A motor's lead screw hangs down through a small steel frame, and this part steadies its lower tip and closes the frame's foot. The foot is 1.5 mm thick, with a 3.2 mm hole on the screw's axis and 2.03 mm holes 5 mm to each side. Two 2 mm guide rods are dropped through those side holes from above and have to be stopped level with the foot's lower face; slider friction pushes them down with up to 8 N together. The screw ends in a 1.4 mm journal, whose shoulder lies 2.7 mm above that lower face, and turns at 1,500 rev/min. The motor's bearings take all the thrust. At the end of its travel a slider with a 4.6 mm bore comes down onto the foot. Below the foot, a steel finger passes 4.25 mm behind the axis, from 4.5 mm to the left outward. Sixty are needed each year.

One turned piece can do both jobs: a barrel guides the journal, and a rim below it carries the rods. Phosphor bronze suits a steel journal that touches it lightly and fast. The piece is turned and drilled in one chucking, so bore and rim are square to each other.

The barrel is 3.23 mm across, a 0.03 mm press in the foot, with a 0.3 mm lead-in. It is 2.2 mm long: it stands 0.7 mm above the foot, inside the slider's bore, and stays 0.5 mm below the journal's shoulder, so it never takes thrust. The 1.8 mm bore leaves the journal 0.2 mm all round. The motor's bearings locate the screw, and a close bore here would fight them.

The rim is 11 mm across and 0.8 thick. It covers the rods from 4 to 5.5 mm off the axis, three quarters of their width. The passing finger's nearest corner is 6.2 mm off the axis, 0.7 mm clear of the rim.

The part in FreeCAD (millimetres):

```python
"""End bush, drawn upside down: the origin is on the screw's axis at the foot's lower face, and Z points down."""

import FreeCAD as App
import Part
from FreeCAD import Vector

LEAD_IN = 0.3
BUSH_D = 3.23
BUSH_L = 2.2
BUSH_BORE = 1.8
BUSH_RIM_D = 11
BUSH_RIM = 0.8


def half_section(*points):
    """A profile of (radius, height) points, to be revolved about Z."""
    corners = [Vector(r, 0, z) for r, z in points]
    return Part.Face(Part.makePolygon(corners + corners[:1]))


profile = half_section((BUSH_BORE / 2, BUSH_RIM), (BUSH_RIM_D / 2, BUSH_RIM), (BUSH_RIM_D / 2, 0), (BUSH_D / 2, 0), (BUSH_D / 2, LEAD_IN - BUSH_L),
                       (BUSH_D / 2 - LEAD_IN, -BUSH_L), (BUSH_BORE / 2, -BUSH_L))
bush = profile.revolve(Vector(0, 0, 0), Vector(0, 0, 1), 360)

result = bush
Part.show(result)
```
